- Vacuum housing of a slit valve between two chambers. Datum: middle of the underside; x along the slot, +y toward the seat.
- Passes an opening 1300 x 42, R15, centred at height 115. The inner +y wall is the gate's seat, pressed with 9.9 kN.
- Each chamber: 28 M8 bolts, pitch 100, rows at heights 65 and 165; seal line 1331 x 120, R12, for a 4 mm cord; 10 mm pins at x = ±689.
- Gate: 1330 long, sweeps y = ±31.4, lowest at 22.5; its ends may dip 2 more. It comes out upward.
- Bellows flanges at x = ±166: brims 122 x 98 x 4.9, crowns 79 across and 19.5 high.
- Drive below, 552 long: M8 at (±106, ±31), (±265, ±14.5), (±265, ±31); 8 mm pins, 8 proud, at (0, -25) and, turning 0.6 off centre to shift the drive along y, at (±265, 0).
- Cover: M6 at pitch 100, y = ±46, and at (±707.5, ±21); sealed by a 4 mm cord.
- Room: 1600 x 120. Bake 120 °C. 60 a year.

The body must be stiff, leak-tight and light, so it is one block of 6061-T6, milled from above, stress relieved and finished, with lapped seat and seal lands. One piece has no welds to leak.

The pocket is 1380 x 65, which leaves about 1 mm beside the sweeping gate, or 0.5 with the drive fully shifted. The walls are 21 mm: an M8 thread 12 deep, with its run-out and drill point, takes 16.5 and leaves 4.5 of sound metal to the pocket. That makes the body 107 deep. The height of 188 gives the chamber seal a land above the slot.

The floor is 20 thick over the drive, where M8 threads go 13 deep. Beyond x = ±280 it drops to 15, so the gate's dipping ends stay 5.5 mm clear instead of 0.5. Dovetail grooves hold the flange cords while the valve is hung, and their lips are broken so they don't cut the cord. One locating hole per face is slotted to take up pitch error.

The chamber bolts' rows lie 10 mm inside the seal line, so the bolts must go in from inside the chambers; from outside, air would leak in past them. Their threads are blind, and behind each plain bolt would trap at least 0.1 cm³ of air, which would seep into the vacuum. So the chambers' designer is asked for vented M8 bolts, bored from end to end, that reach 10 to 12 mm into the body. The threads stay blind, because holes through the seat's wall would let gas past the shut gate.

The model, in FreeCAD:

```python
"""Body."""

import math
import FreeCAD as App
import Part
from FreeCAD import Vector

UP = Vector(0, 0, 1)
DOWN = Vector(0, 0, -1)
RIGHT = Vector(1, 0, 0)
SIDES = (-1, 1)
PITCH = {3: 0.5, 4: 0.7, 5: 0.8, 6: 1, 8: 1.25, 10: 1.5, 12: 1.75}
CORE = {3: 2.5, 4: 3.3, 5: 4.2, 6: 5, 8: 6.8, 10: 8.5}
TAP_DEPTH = {3: 8, 4: 10, 5: 10, 8: 16}
POINT = 0.3  # a drill's point, in diameters
PLAY = 0.05
BREAK = 0.5
EDGE = 0.25  # deburring chamfer on cut edges that a hand meets
DOWEL_D = 8
DOWEL_SLOT = 12
BODY_L = 1430
BODY_W = 107
BODY_H = 188
SLOT_L, SLOT_H, SLOT_R, SLOT_Z = 1300, 42, 15, 115
WALL = 21
SEAT_Y = BODY_W / 2 - WALL
POCKET_L, POCKET_R = 1380, 13
FLOOR_T, WELL_X, WELL_FLOOR_T = 20, 280, 15  # beyond the bonnet, the floor lies lower under the gate's ends
RECESS_X, RECESS_L, RECESS_H = 192, 130, 5
BOLT_PITCH, BOLT_COUNT, BOLT_ROWS, BOLT_DEPTH = 100, 14, 100, 12
BOLT_XS = [(i - (BOLT_COUNT - 1) / 2) * BOLT_PITCH for i in range(BOLT_COUNT)]
FLANGE_HOLES = [(x, SLOT_Z + s * BOLT_ROWS / 2) for s in SIDES for x in BOLT_XS]
LOCATOR_X, LOCATOR_D, LOCATOR_SLOT, LOCATOR_DEPTH = 689, 10, 14, 10
FLANGE_SEAL = (1331, 120, 12)  # centre line: length, height, corner radius
FLANGE_GROOVE = (7.1, 3.2, 60, 7.5)  # floor, depth, flank, and the hole where its cutter goes in
COVER_EDGE, COVER_END_Y, COVER_TAP = 7.5, 21, 11
COVER_SCREWS = [(x, s * (BODY_W / 2 - COVER_EDGE)) for s in SIDES for x in BOLT_XS]
COVER_SCREWS += [(s * (BODY_L / 2 - COVER_EDGE), t * COVER_END_Y) for s in SIDES for t in SIDES]
COVER_SEAL = (1394, 75, 18)
COVER_GROOVE = (5, 3.05)
SHAFT_X = 166
PLATE_L = 122
PLATE_W = 98
HAT_OD = 79
HAT_H = 19.5
HAT_ROOM = 1.5
SETTING_X = 265
INNER_BOLT_X, INNER_BOLT_Y, OUTER_BOLT_Y = 106, 14.5, 31
BONNET_BOLTS = [(s * x, t * y) for s in SIDES for x, y in ((INNER_BOLT_X, OUTER_BOLT_Y), (SETTING_X, INNER_BOLT_Y), (SETTING_X, OUTER_BOLT_Y)) for t in SIDES]
BONNET_DOWEL, BONNET_TAP, DOWEL_OUT = (0, -25), 13, 8
TOL = 1e-3


def rounded_box(length, width, radius, height):
    """A box on the XY plane, centred on z, with round upright edges."""
    box = Part.makeBox(length, width, height, Vector(-length / 2, -width / 2, 0))
    return box.makeFillet(radius, [e for e in box.Edges if e.BoundBox.ZLength > height / 2])


def slot_bar(length, width, height):
    """A bar on the XY plane, centred on z, with half-round ends."""
    x, r = (length - width) / 2, width / 2
    outline = Part.Wire([
        Part.LineSegment(Vector(-x, -r, 0), Vector(x, -r, 0)).toShape(),
        Part.Arc(Vector(x, -r, 0), Vector(x + r, 0, 0), Vector(x, r, 0)).toShape(),
        Part.LineSegment(Vector(x, r, 0), Vector(-x, r, 0)).toShape(),
        Part.Arc(Vector(-x, r, 0), Vector(-x - r, 0, 0), Vector(-x, -r, 0)).toShape(),
    ])
    return Part.Face(outline).extrude(Vector(0, 0, height))


def turned(outline):
    """A solid of revolution about z from (radius, z) corners."""
    points = [Vector(r, 0, z) for r, z in outline]
    return Part.Face(Part.makePolygon(points + points[:1])).revolve(Vector(0, 0, 0), UP, 360)


def sink(body, places, way, outline):
    """Cuts a round hole of (radius, depth) steps at each place."""
    tool = turned([(0, 0), *outline] + ([(0, outline[-1][1])] if outline[-1][0] else []))
    turn = App.Rotation(UP, way)
    return body.cut([tool.transformed(App.Placement(place, turn).toMatrix()) for place in places]).removeSplitter()


def hole_mouth(d, lead, angle=45):
    return [(d / 2 + lead, 0), (d / 2, lead / math.tan(math.radians(angle)))] if lead else [(d / 2, 0)]


def bored(body, places, way, d, depth, lead=0, angle=45):
    return sink(body, places, way, [*hole_mouth(d, lead, angle), (d / 2, depth)])


def tapped(body, places, way, m, depth=None, lead=0):
    depth = depth or TAP_DEPTH[m]
    core, floor = CORE[m] / 2, depth + 2 * PITCH[m]
    return sink(body, places, way, [*hole_mouth(m, lead), (m / 2, depth), (core, depth), (core, floor), (0, floor + POINT * CORE[m])])


def face_groove(body, z, line, width, depth):
    """Cuts a plain seal groove into the level face at height z."""
    length, height, radius = line
    outer = rounded_box(length + width, height + width, radius + width / 2, depth)
    inner = rounded_box(length - width, height - width, radius - width / 2, depth)
    return body.cut(outer.cut(inner).translated(Vector(0, 0, z - depth))).removeSplitter()


def entry_place(line, groove):
    """Where the dovetail cutter goes in: at one corner, outside the sealing line."""
    length, height, radius = line
    entry_d = groove[3]
    out = (radius + (entry_d - mouth_width(groove)) / 2 - BREAK) * math.cos(math.radians(45))
    return Vector(length / 2 - radius + out, radius - height / 2 - out, 0)


def mouth_width(groove):
    floor, depth, flank, entry_d = groove
    return floor - 2 * depth / math.tan(math.radians(flank))


def along_seal(section, line):
    """Sweeps a section of (offset, z) corners round a seal line."""
    length, height, radius = line
    x, y = length / 2 - radius, height / 2 - radius
    points = [Vector(-x, height / 2 + u, z) for u, z in section]
    face = Part.Face(Part.makePolygon(points + points[:1]))
    corner = Vector(-x, y, 0)
    ring = []
    for run in (Vector(2 * x, 0, 0), Vector(0, -2 * y, 0), Vector(-2 * x, 0, 0), Vector(0, 2 * y, 0)):
        ring.append(face.extrude(run))
        face = face.translated(run)
        corner = corner + run
        ring.append(face.revolve(corner, DOWN, 90))
        face = face.rotated(corner, DOWN, 90)
    return ring[0].multiFuse(ring[1:]).removeSplitter()


def dovetail_groove(body, plane, line, groove):
    """Cuts a dovetail seal groove and its entry hole into the face that lies in the plane. The lips are broken, so that they don't cut the ring."""
    floor, depth, flank, entry_d = groove
    lip = mouth_width(groove) / 2 + EDGE
    lip_depth = EDGE / (1 + 1 / math.tan(math.radians(flank)))
    half = [(floor / 2, -depth), (lip - lip_depth, -lip_depth), (lip + BREAK, BREAK)]
    room = along_seal(half + [(-u, z) for u, z in reversed(half)], line)
    body = body.cut(room.transformed(plane.toMatrix())).removeSplitter()
    return bored(body, [plane.multVec(entry_place(line, groove))], plane.Rotation.multVec(DOWN), entry_d, depth, EDGE)


body = Part.makeBox(BODY_L, BODY_W, BODY_H, Vector(-BODY_L / 2, -BODY_W / 2, 0))
body = body.cut(rounded_box(POCKET_L, 2 * SEAT_Y, POCKET_R, BODY_H).translated(Vector(0, 0, FLOOR_T)))
well = rounded_box(POCKET_L / 2 - WELL_X, 2 * SEAT_Y, POCKET_R, FLOOR_T - WELL_FLOOR_T)
body = body.cut([well.translated(Vector(s * (POCKET_L / 2 + WELL_X) / 2, 0, WELL_FLOOR_T)) for s in SIDES]).removeSplitter()

# The substrate's slot, and the recesses for the bellows flanges
slot = rounded_box(SLOT_L, SLOT_H, SLOT_R, 2 * BODY_W)
slot = slot.transformed(App.Placement(Vector(0, BODY_W, SLOT_Z), App.Rotation(RIGHT, 90)).toMatrix())
recesses = [Part.makeBox(RECESS_L, 2 * BODY_W, 2 * RECESS_H, Vector(s * RECESS_X - RECESS_L / 2, -BODY_W, -RECESS_H)) for s in SIDES]
body = body.cut([slot, *recesses]).removeSplitter()

# The outer edges, the pocket's rim and the slot's four mouths are broken
broken = []
for edge in body.Edges:
    c = edge.CenterOfMass
    outer = abs(abs(c.y) - BODY_W / 2) < TOL or abs(c.z) < TOL or abs(c.z - BODY_H) < TOL
    inner_mouth = (abs(abs(c.y) - SEAT_Y) < TOL
                   and abs(c.x) < SLOT_L / 2 + TOL
                   and abs(c.z - SLOT_Z) < SLOT_H / 2 + TOL)
    if outer or inner_mouth:
        broken.append(edge)
body = body.makeChamfer(EDGE, broken)

# Chamber flanges, whose threads also take lifting eyes. The threads stay blind, so that no gas passes the shut gate; the chambers' bolts are vented
for s in SIDES:
    y, inward = s * BODY_W / 2, Vector(0, -s, 0)
    flange = App.Placement(Vector(0, y, SLOT_Z), App.Rotation(RIGHT, -90 * s))
    body = dovetail_groove(body, flange, FLANGE_SEAL, FLANGE_GROOVE)
    body = tapped(body, [Vector(x, y, z) for x, z in FLANGE_HOLES], inward, 8, BOLT_DEPTH, EDGE)
    body = bored(body, [Vector(LOCATOR_X, y, SLOT_Z)], inward, LOCATOR_D, LOCATOR_DEPTH, EDGE)
    locator = slot_bar(LOCATOR_SLOT, LOCATOR_D, LOCATOR_DEPTH).translated(Vector(-LOCATOR_X, 0, -LOCATOR_DEPTH))
    body = body.cut(locator.transformed(flange.toMatrix())).removeSplitter()
    mouth = [e for e in body.Edges
             if abs(e.CenterOfMass.y - y) < TOL
             and abs(e.CenterOfMass.x + LOCATOR_X) < LOCATOR_SLOT / 2 + TOL
             and abs(e.CenterOfMass.z - SLOT_Z) < LOCATOR_D / 2 + TOL]
    body = body.makeChamfer(EDGE, mouth)

body = face_groove(body, BODY_H, COVER_SEAL, *COVER_GROOVE)
body = tapped(body, [Vector(x, y, BODY_H) for x, y in COVER_SCREWS], DOWN, 6, COVER_TAP)

# Room for the bellows flanges' brims and crowns
brim = slot_bar(PLATE_L + 2 * HAT_ROOM, PLATE_W + 2 * HAT_ROOM, RECESS_H)
body = body.cut([brim.translated(Vector(s * SHAFT_X, 0, 0)) for s in SIDES]).removeSplitter()
body = bored(body, [Vector(s * SHAFT_X, 0, 0) for s in SIDES], UP, HAT_OD + 2 * HAT_ROOM, HAT_H + HAT_ROOM)

# Bonnet bolts, and slots for the bonnet's dowel and setting pins
body = tapped(body, [Vector(x, y, 0) for x, y in BONNET_BOLTS], UP, 8, BONNET_TAP)
pin_slot = slot_bar(DOWEL_SLOT, DOWEL_D + PLAY, DOWEL_OUT + 2)
pin_slots = [pin_slot.translated(Vector(s * SETTING_X, 0, 0)) for s in SIDES]
pin_slots.append(pin_slot.rotated(Vector(0, 0, 0), UP, 90).translated(Vector(*BONNET_DOWEL, 0)))
body = body.cut(pin_slots).removeSplitter()

result = body
Part.show(result)
```
